Two parallel plates, 5 mm thick, form the frame of each robot track. They must be held 76 mm apart, inner face to inner face, at three points. Each plate has a 9 mm hole there for an M8 × 20 bolt from outside.

At one of the three points the piece has a second job. An M12 × 100 screw passes through it, square to its length and midway between the plates, and pushes the wheel axle at one end outward to tension the belt. With the drive at its peak this screw presses with 3.2 kN.

I would rather stock one part than two, so let all three points use the same piece. There are two tracks on a machine and two machines a year: 12 pieces. They sit in mud spray, and the screw must still turn after a winter.

A plain round spacer does both jobs if every piece carries the cross thread, even where it stays empty. It is bright C45 bar, 30 mm across, faced to 76 mm, chamfered and zinc plated.

The tension screw decides the thickness. Its 3.2 kN at mid-span bend the piece with 3,200 × 76 / 4 = 61 N m. Where the 12 mm hole cuts through the 30 mm bar, about 1,080 mm³ of section modulus is left, which gives some 56 MPa. The thread itself runs through the full 30 mm.

The end threads are M8 and 20 mm deep. A 20 mm bolt reaches 15 mm in after passing the plate, so it cannot bottom. Between each end hole and the cross hole 12 mm of solid steel remain. The flat end faces, 30 mm wide, also keep the plates square to each other.

CAD program (CadQuery, mm):

```python
"""Frame tie. A spacer between the plates; the cross thread takes the tension screw."""

import cadquery as cq

LEAD_IN = 0.5
AXLE_D = 30
FRAME_GAP = 76

tie = (
    cq.Workplane("XY")
    .cylinder(FRAME_GAP, AXLE_D / 2)
    .faces("|Z")
    .edges()
    .chamfer(LEAD_IN)
)
tie = tie.faces("<Z").workplane(centerOption="CenterOfBoundBox").hole(8, 20)
tie = tie.faces(">Z").workplane(centerOption="CenterOfBoundBox").hole(8, 20)
tie = tie.cut(cq.Workplane("YZ").circle(12 / 2).extrude(AXLE_D, both=True))

result = tie
```
